The rotor of a flat laptop fan needs a hub that joins shaft, ring magnet and plastic impeller and closes the magnet's field behind its poles.

Heights run from the hub's closed outer face along the axis.
- Shaft: 1.99 across, held square by the hub alone. A bearing tube, 6 across, starts at 1.5.
- Magnet: 22.56 outside, from 1.4 to 4.1, with a 0.5 chamfer on its lower outer edge. It is glued in.
- Stator coils start at 1.48 and reach out to radius 8.
- The impeller's hub surrounds it, 28 across, and must neither turn nor slip off; about 3 mNm at the start.
- Speed 4,200 rpm; warm, dry air.
- 300,000 a year.

The field needs a magnetic steel, and the air a steel that won't rust without plating: ferritic stainless 430, 0.7 thick, drawn to a cup 24 across and 4.7 high. It covers the magnet's full height with 0.6 to spare.

The bore of 22.6 leaves 0.02 all round for glue. The inner corner radius is 1.4, two thicknesses, for the draw; the magnet's chamfer clears it.

A sheet 0.7 thick would hold a shaft poorly. A drawn collar lengthens the grip to 1.3 and still ends 0.2 short of the bearing tube. The bore is reamed to 1.97, a 0.02 press on the shaft.

Three 1.2 holes in the wall, 3.2 up, fill with plastic when the impeller is moulded on. They carry the torque and stop it sliding off.

CAD program (OpenSCAD, mm):

```openscad
// Hub shell.

$fn = 96;

SHELL_T = 0.7;
SHELL_R = 12;
SHELL_H = 4.7;
SHELL_CORNER = 1.4;
SHELL_COLLAR = 0.6;
SHELL_PILOT = 1.9;
SHELL_KEYS = 3;
SHELL_KEY_D = 1.2;
SHELL_KEY_Z = 3.2;
SHELL_BORE = 1.97;

eps = 0.01;

// The hub shell's outside (inset 0) or the room in it (inset = thickness).
module shell_form(inset, height) {
    r = SHELL_R - inset;
    corner = SHELL_CORNER + SHELL_T - inset;
    steps = $fn / 4;
    rotate_extrude()
        polygon(concat(
            [[0, inset]],
            [for (i = [0 : steps])
                let (a = -90 + 90 * i / steps)
                [r - corner + corner * cos(a), inset + corner + corner * sin(a)]],
            [[r, height], [0, height]]
        ));
}

module collar() {
    cylinder(d = SHELL_PILOT + SHELL_T, h = SHELL_T + SHELL_COLLAR);
}

module key() {
    translate([SHELL_R, 0, SHELL_KEY_Z])
        rotate([0, 90, 0])
            cylinder(d = SHELL_KEY_D, h = 4 * SHELL_T, center = true);
}

module shell() {
    difference() {
        union() {
            difference() {
                shell_form(0, SHELL_H);
                shell_form(SHELL_T, SHELL_H + eps);
            }
            collar();
        }
        translate([0, 0, -eps])
            cylinder(d = SHELL_BORE, h = SHELL_T + SHELL_COLLAR + 2 * eps);
        for (i = [0 : SHELL_KEYS - 1])
            rotate([0, 0, i * 360 / SHELL_KEYS])
                key();
    }
}

shell();
```
